Two servos lift the scoop of a beach rover, each looking out through a side wall of the electronics box, and 40 of these holders are needed a year. The holder sits against the wall's inner face and carries the servo by its ears, which lie with their screws' heads in a recess in the wall. About the middle of the servo's case, which is 40 x 20.2 mm, the ear holes lie at 24.75 mm lengthwise and 5 mm across, on both sides. The wall has M3 threads at 24 mm lengthwise and 16.5 mm across. The case reaches 24.3 mm inward from its ears, and a fixed lead leaves one end of it near the bottom. The stalled servo gives 3 N m. The box gets hot in the sun.

The servo's lead can't be unplugged from the case, so a closed frame would have to be threaded over it. I leave the plate open along one long side, and the servo slides in sideways under its ears.

The plate is 66 x 44 x 6 mm, printed flat in ASA. Its opening is 40.6 mm wide, 0.3 mm clear of the case at each end, and leaves two legs of 12.7 mm. Four heat-set inserts take the ear screws, and four plain holes pass the screws into the wall.

At stall the wall screws stand 29 mm from the middle and share 3 N m, so each sees 3,000 / (4 x 29) = 26 N. The 6 mm thickness gives the 4 mm inserts their full depth.

The part in CadQuery (millimetres):

```python
"""Servo plate. Open to one side: the servo slides in under its ears, and its lead never has to pass the plate."""

import cadquery as cq

M3 = 3.4
INSERT_D = 4
LEAD_IN = 0.4
SERVO_L = 40
SERVO_W = 20.2
SERVO_HOLES = [(x, y) for x in (-24.75, 24.75) for y in (-5, 5)]
SERVO_PLAY = 0.3
PLATE_SIZE, PLATE_T = (66, 44), 6
PLATE_HOLES = [(x, y) for x in (-24, 24) for y in (-16.5, 16.5)]

slot = (
    cq.Workplane("XY")
    .box(SERVO_L + 2 * SERVO_PLAY, PLATE_SIZE[1], PLATE_T, centered=(True, False, False))
    .translate((0, -SERVO_W / 2 - SERVO_PLAY, -PLATE_T))
)

plate = (
    cq.Workplane("XY")
    .rect(*PLATE_SIZE)
    .extrude(-PLATE_T)
    .edges("|Z")
    .fillet(4)
    .cut(slot)
)

plate = (
    plate.edges("|Z and >Y")
    .filter(lambda e: abs(e.Center().x) < SERVO_L / 2 + 1)
    .chamfer(1)
)

plate = (
    plate.faces(">Z")
    .workplane(origin=(0, 0, 0))
    .pushPoints(PLATE_HOLES)
    .hole(M3)
)

# A hole with a lead-in at its mouth.
plate = (
    plate.faces(">Z")
    .workplane(origin=(0, 0, 0))
    .pushPoints(SERVO_HOLES)
    .cskHole(INSERT_D, INSERT_D + 2 * LEAD_IN, 90)
)

result = plate
```
